- Purpose: guide a lifting spring from inside and hold its lower end. Two such places flank a coupling pin and also keep the pin's slider from turning.
- Datum: underside of a 6 mm steel crown, from which the part hangs at a 6.6 mm hole. It can be reached with a screw from above.
- Spring: 20 mm outside, 16.8 mm inside. Its upper end presses into the slider, 14 mm below the datum with the slider up. There it must be 118 mm long.
- The slider moves down by 54 mm along the part, on a 14.5 mm hole.
- Lower down, a deck plate has a 26 mm hole, from 126 to 136 mm below the datum; nothing may stand out beneath it.
- Force: 57 N along the axis at most.
- Quantity: 240 a year.

The spring's length sets the rod's: 14 + 118 = 132 mm from the crown to the face on which the spring stands. That face belongs to a collar of 22 mm, wider than the 20 mm spring. The collar is 4 mm thick, so it ends level with the underside of the deck plate, inside the 26 mm hole.

The shank is 14 mm. It runs in the slider's 14.5 mm hole and leaves 1.4 mm all round to the spring.

I turn rod and collar in one piece from free-cutting steel and zinc plate it. The collar can then not come loose under the spring, and the only fastening is an M6 screw from above, in a thread 16 mm deep. At 57 N, strength plays no part. The shank is over nine times as long as it is thick, so it is turned on a centre. Chamfers ease the rod's top into the slider.

CAD program (CadQuery, mm):

```python
"""Spring rod.

z = 0 is the collar's face, on which the spring stands; the brief's datum, the crown's underside, is at z = 132.
HAT_TOP (the crown's top) and ROD_LOW (the collar's face) are heights above the floor on which the robot runs.
"""

import cadquery as cq

LEAD_IN = 0.5
HAT_T = 6
HAT_TOP = 238
ROD_D = 14
ROD_COLLAR = 22
ROD_COLLAR_T = 4
ROD_LOW = 100

ROD_L, ROD_TAP = HAT_TOP - HAT_T - ROD_LOW, 16

rod = (
    cq.Workplane("XY", origin=(0, 0, -ROD_COLLAR_T))
    .circle(ROD_COLLAR / 2)
    .extrude(ROD_COLLAR_T)
    .faces(">Z")
    .workplane()
    .circle(ROD_D / 2)
    .extrude(ROD_L)
    .faces("<Z or >Z")
    .edges()
    .chamfer(LEAD_IN)
    .faces(">Z")
    .workplane()
    .hole(6, ROD_TAP)
)

result = rod
```
